Outer surface of the lowest third of a rigid wing sail, port half.

- Datum: the wing shaft's axis at the wing's foot.
- Shape to give: a symmetric section 8% thick, chord 1,390 mm at the foot, shrinking evenly to 1,120 mm at 1,071 mm up. The nose is upright, 585 mm ahead of the axis.
- Ribs at 0 to 6 mm and 351 to 363 mm, glued to the skin; the next skin up shares the second rib, which slides on the wing's spar.
- A foam lattice behind it leaves unsupported windows about 95 mm high.
- The starboard half meets it at nose and tail.
- Wind pressure 300 Pa; it should sag less than 0.5 mm.
- Full sun and salt for years, with free growth in heat.
- 20 a year.

Between supports this is a thin plate under wind. As a strip clamped at both edges of a 95 mm window, with ASA's stiffness of about 2 GPa, a 1.35 mm wall sags 0.16 mm at 300 Pa. That is well inside the limit, so a thicker and heavier skin high on the boat buys nothing.

ASA stands sun and salt without paint. The half-section is shallow, about 56 mm deep, and opens all the way, so 1.5 mm sheet draws easily over a one-sided tool and ends at about 1.35 mm. One cheap tool is right for 20 a year; an injection mould of this size never pays.

The skin is trimmed at 356 mm, which laps 5 mm onto the shared rib and leaves a 2 mm gap to the next skin for scatter in trimming. The gap takes up no heat growth, since both skins are glued to that rib; the rib slides on the spar, and so lets the skin grow. Along nose and tail it stops 0.08 mm short of the centre plane, for the glue between the halves. The tail is rounded to 1.5 mm, since a knife edge would neither form nor survive handling.

The model, in build123d:

```python
"""Lower left skin."""

from build123d import *

BUTT = 0.16
NOSE = 585
TIER, FOOT_CHORD, HEAD_CHORD = 357, 1390, 1120
SPAN = 3 * TIER
WING_THICK = 0.08
SKIN_WALL = 1.35
SEAM = 2
TAIL_R = 1.5


def foil(nose, chord, thick, inset=0):
    """One side of a symmetric NACA section from nose to tail, moved inward by inset."""
    height = lambda u: 5 * thick * chord * (0.2969 * u - 0.126 * u**2 - 0.3516 * u**4 + 0.2843 * u**6 - 0.1036 * u**8)
    points = []
    for u in ((k / 24) ** 1.3 for k in range(25)):
        normal = Vector((height(u + 1e-5) - height(u - 1e-5)) / 2e-5, 2 * chord * u).normalized()
        points.append((nose - chord * u * u - inset * normal.X, height(u) - inset * normal.Y))
    return points


def batten(points):
    return Edge.make_spline(points, parameters=list(range(len(points))))


def wing_side(z, inset=0):
    """From the nose to where the trailing edge is rounded."""
    chord = FOOT_CHORD + (HEAD_CHORD - FOOT_CHORD) * z / SPAN - TAIL_R
    return [(x, y + TAIL_R * ((NOSE - x) / chord) ** 3) for x, y in foil(NOSE, chord, WING_THICK, inset)]


def wing_half(z, inset):
    """The port half of a section; one that is inset closes beyond the centre plane."""
    side = [Vector(x, y, z) for x, y in wing_side(z, inset)]
    back = [side[-1], side[-1] + (-3, -7, 0), side[0] + (1, -6 - inset, 0), side[0]] if inset else [side[-1] + (-TAIL_R, -TAIL_R, 0), side[0]]
    tail = [] if inset else [Edge.make_tangent_arc(side[-1], (-1, -0.1, 0), back[0])]
    return Face(Wire([batten(side), *tail, *(Edge.make_line(a, b) for a, b in zip(back, back[1:]))]))


def tier_ends(tier):
    return max(tier * TIER + SEAM / 2 * (tier > 0), 0), (tier + 1) * TIER - SEAM / 2 * (tier < 2)


tier = 0
side = 1

low, high = tier_ends(tier)
with BuildPart() as piece:
    loft([wing_half(low, 0), wing_half(high, 0)], ruled=True)
    loft([wing_half(low - 5, SKIN_WALL), wing_half(high + 5, SKIN_WALL)], ruled=True, mode=Mode.SUBTRACT)
    split(bisect_by=Plane.XZ.offset(-BUTT / 2), keep=Keep.BOTTOM)
    if side < 0:
        mirror(about=Plane.XZ, mode=Mode.REPLACE)

result = piece.part
```
